Side wall of a small robot's upper body. It braces the upright chest on the base and carries a micro servo that waves an arm. 100 a year. In mm, y back from the chest's front, z up from the base's top.

- Chest plate: y 0 to 3, 54 high.
- Base slot: 18.3 × 3.3, centred at y 23.
- Servo: upright, flat against the chest's back, pushed in from outside. Output axis y 9.1, z 47.9. Case 12.2 deep, z 31.2 to 54. Its upper ear stands free; the lower one lies on the wall's outer face, with its hole at z 28.7.
- That ear's screw goes into a block with a dovetail 2.7 thick and 6 long, 5 wide at the end nearest the case and 7 at the far end, 2.35 of it above the screw.
- A cross plate's tab, 3 × 5, arrives at y 14.1, z 14.9.
- Servo stall torque: 0.15 N m. The chest is pushed backward.

A brace against a backward push wants a long foot and little at the top, so the wall is a sloping plate. Laser-cut 3 mm plywood matches the slots and needs no tool.

The foot runs from the chest's back to y 44. From a heel 8 mm high the rear edge slopes up to a post 7 mm wide at z 46.9, with its corners rounded to 4 mm.

The servo sits in an open notch with its floor at z 31.05. The chest closes the front and the post stands behind, 0.25 mm off the case. A 1 mm chamfer blunts the post's upper front corner.

The dovetail's slot opens into the notch's floor, with 0.15 mm of play all round. It widens away from the case, so the block can't pull out toward it. At stall the lower screw, 19.2 mm from the axis, sees 150/19.2 = 8 N.

An 18 mm tab locates the wall in the base, and a 3.3 × 5.3 slot takes the cross plate.

The part in OpenSCAD (millimetres):

```openscad
// Cheek. Side wall that braces the chest and seats a shoulder servo; x runs back from the chest's front

$fn = 96;
eps = 0.01;

T = 3;  // plywood
PLAY = 0.3;  // of a tab in its slot, and of a module in its window
CORNER_R = 1;
TAB_LEAD = 0.5;
SERVO_L = 22.8;
SERVO_W = 12.2;
SERVO_NEAR = 6.1;  // axis to the nearer end
SERVO_FAR = SERVO_L - SERVO_NEAR;
SERVO_MID = SERVO_NEAR - SERVO_L / 2;
SERVO_EAR_PITCH = 27.8;
SERVO_NEAR_HOLE = SERVO_EAR_PITCH / 2 + SERVO_MID;
SERVO_FAR_HOLE = SERVO_EAR_PITCH / 2 - SERVO_MID;
WINDOW_W = SERVO_W + 0.5;
BLOCK_NOSE = SERVO_NEAR_HOLE - SERVO_NEAR - PLAY / 2;  // from the screw to the edge that faces the case
// the block's dovetail
KEY_L = 6;
KEY_MOUTH = 5;
KEY_ROOT = 7;
TYRE_D = 60;
AXLE_Z = TYRE_D / 2;
// the case lies flat on the chest's back
SHOULDER_Y = T + SERVO_W / 2;
SHOULDER_Z = 87;
BASE_Z = AXLE_Z + SERVO_W / 2;  // it lies flat on the wheel servos' cases
BASE_TOP = BASE_Z + T;
CHEEK_BACK = 44;
CHEEK_TOP = 86;
CHEEK_POST = 7;
CHEEK_HEEL = 8;
CHEEK_TAB_Y = 23;
CHEEK_TAB = 18;
PCB_T = 1.6;
MATRIX_Z = 60;
MATRIX_BOARD = 11;
SEAT_H = 20;
SEAT_WING = 8;
SEAT_TAB = 5;
SEAT_Y = MATRIX_BOARD + PCB_T;
SEAT_WING_Z = MATRIX_Z - (SEAT_H - SEAT_WING) / 2;

seat = SHOULDER_Z - SERVO_FAR - PLAY / 2 - BASE_TOP;
top = CHEEK_TOP - BASE_TOP;
post = SHOULDER_Y + WINDOW_W / 2;
bends = [[CHEEK_BACK, CHEEK_HEEL], [post + CHEEK_POST, top]];

// Rounds the outer corners
module rounded(r) {
    offset(r = r) offset(delta = -r) children();
}

// Cutter for a servo block's dovetail. The origin is on the screw's axis, and x points away from the case.
// Its sides run on past the mouth, to open the edge there.
module key_cutter(more = 0) {
    root = KEY_L - BLOCK_NOSE + more;
    run = 2 * CORNER_R;
    mouth = KEY_MOUTH / 2 + more - run * (KEY_ROOT - KEY_MOUTH) / 2 / (KEY_L + more);
    rounded(CORNER_R / 2 + more)
        polygon([
            [-BLOCK_NOSE - run, -mouth],
            [root, -KEY_ROOT / 2 - more],
            [root, KEY_ROOT / 2 + more],
            [-BLOCK_NOSE - run, mouth]
        ]);
}

module wall() {
    bend_r = 4 * CORNER_R;
    far = 2 * bend_r;
    intersection() {
        // back and top edges, with round bends
        rounded(bend_r)
            polygon([[T - far, -far], [CHEEK_BACK, -far], bends[0], bends[1], [T - far, top]]);
        // foot, seat and post, with a chamfer on the post's tip
        polygon([
            [T, 0], [CHEEK_BACK + 1, 0], [CHEEK_BACK + 1, top + 1],
            [post + 2, top + 1], [post, top - 1], [post, seat], [T, seat]
        ]);
    }
}

module tab() {
    translate([CHEEK_TAB_Y, 0])
        polygon([
            [-CHEEK_TAB / 2, eps],
            [-CHEEK_TAB / 2, -T + TAB_LEAD],
            [-CHEEK_TAB / 2 + TAB_LEAD, -T],
            [CHEEK_TAB / 2 - TAB_LEAD, -T],
            [CHEEK_TAB / 2, -T + TAB_LEAD],
            [CHEEK_TAB / 2, eps]
        ]);
}

module cheek() {
    linear_extrude(T)
        difference() {
            union() {
                wall();
                tab();
            }
            translate([SHOULDER_Y, SHOULDER_Z - SERVO_FAR_HOLE - BASE_TOP])
                rotate(-90) key_cutter(PLAY / 2);
            translate([SEAT_Y + T / 2, SEAT_WING_Z - BASE_TOP])
                square([T + PLAY, SEAT_TAB + PLAY], center = true);
        }
}

cheek();
```
